Rear closure of a 12 mm air cylinder, carrying an M5 bolt that fitters turn to set where the piston stops. All depths are in mm from the body's rear face.

The body has a 13.0 bore to 3.4 deep, with two opposite keyways 3 wide and 17.6 across. Inside that is a 12.6 seat. The part's inner face lies at 6.0 deep, where a soft disc on the piston lands. An O-ring 10.5 x 1 seals it in the seat. A 1 mm retaining ring sits from 1.0 to 2.1 deep; allow 0.1 of end play. Its lugs reach in to 4.6 from the axis, and pliers must get at them.

Behind the body, a lock nut bears on the part through a 12 mm sealing washer, tightened to about 2 N m. Keep the part within 6 mm of the rear face. Blows through the bolt reach about 300 N; proof pressure adds 187 N. Yearly need: 3,000.

The bolt is reset many times and its thread takes the blows, so this is steel: 11SMnPb30, turned and nickel plated. The M5 thread runs through the full 11 mm length.

The nose is 12.5 mm, with an O-ring groove 11 mm at the root and 1.4 wide. Behind it a 1.2 mm flange fills the 13 bore and carries two milled keys, 2.9 wide and 17.5 across. They stop the cover turning with the lock nut: 2 N m at about 7 mm radius is 2000/14 = 140 N on each key. They also rest on the keyways' floor and set the depth.

The boss stands 5 mm out of the body, so a spanner reaches the nut, and is 8.5 mm across under the washer. Beside the ring it is necked to 7.5 for 3.5 mm, which leaves room for the ring's lugs and the pliers' tips when the ring is squeezed. The neck still has 1.25 mm of wall around the thread.

The model, in build123d:

```python
"""Head cover. The inner face is z = 0. It rests on its two keys."""

from build123d import *

M5 = (5, 0.8)
THREAD_MOUTH = 0.5  # a tapped hole's countersink is this much wider than the thread
EDGE = 0.2
LEAD_IN = 0.3
RING_BORE = 13
RING_LAND = 1
RING_GROOVE_W = 1.1
RING_SINK = RING_LAND + RING_GROOVE_W
COVER_END_PLAY = 0.1  # lets the ring into its groove behind the longest cover
COVER_SINK = RING_SINK + COVER_END_PLAY
FLANGE_T = 1.2  # in the ring's bore
SEAT_D = 12.6
KEY_SPAN, KEY_W, KEY_BLEND = 17.6, 3, 1.1  # two keyways hold the head cover against the lock nut's torque
COVER_L = 3.8
SEAT_PLAY = 0.1  # the coats of body and cover take 0.035 of it
GASKET_GROOVE_D, GASKET_GROOVE_W = 11, 1.4
COVER_GROOVE_AT = 0.6
BOSS_D, BOSS_OUT = 8.5, 5
BOSS_NECK_D, BOSS_NECK_L = 7.5, 3.5  # room for the ring's lugs and the pliers' tips
BOSS_L = COVER_SINK + BOSS_OUT


def half_section(*corners):
    """Half the section of a round piece, as (radius, z)."""
    with BuildSketch(Plane.XZ) as section:
        Polygon(*corners, align=None)
    return section.sketch


def tapped_hole(thread, depth, drilled):
    d, pitch = thread
    CounterSinkHole(d / 2, (d + THREAD_MOUTH) / 2, depth, counter_sink_angle=90)
    Hole((d - pitch) / 2, drilled)


def keyed_outline(play=0, plane=Plane.XY):
    """The ring's bore with its two keyways; less the play, the head cover's flange."""
    with BuildSketch(plane) as outline:
        Circle((RING_BORE - play) / 2)
        SlotOverall(KEY_SPAN - play, KEY_W - play)
        fillet(outline.vertices().sort_by_distance((0, 0, 0))[:4], KEY_BLEND + play / 2)
    return outline.sketch


def cover_nose(groove_at):
    """The nose, as (radius, z): its lead-in and the gasket's groove."""
    r, groove, groove_end = (SEAT_D - SEAT_PLAY) / 2, GASKET_GROOVE_D / 2, groove_at + GASKET_GROOVE_W
    return [(r - LEAD_IN, 0), (r, LEAD_IN), (r, groove_at), (groove, groove_at), (groove, groove_end), (r, groove_end)]


r, neck, boss = (SEAT_D - SEAT_PLAY) / 2, BOSS_NECK_D / 2, BOSS_D / 2
neck_end, end = COVER_L + BOSS_NECK_L, COVER_L + BOSS_L
with BuildPart() as cover:
    revolve(half_section((0, 0), *cover_nose(COVER_GROOVE_AT), (r, COVER_L), (neck, COVER_L), (neck, neck_end), (boss, neck_end),
                         (boss, end - EDGE), (boss - EDGE, end), (0, end)), Axis.Z)
    extrude(keyed_outline(SEAT_PLAY, Plane.XY.offset(COVER_L - FLANGE_T)), FLANGE_T, dir=(0, 0, 1))
    with Locations((0, 0, end), Plane.XY.reverse().location):
        tapped_hole(M5, end, end)

result = cover.part
```
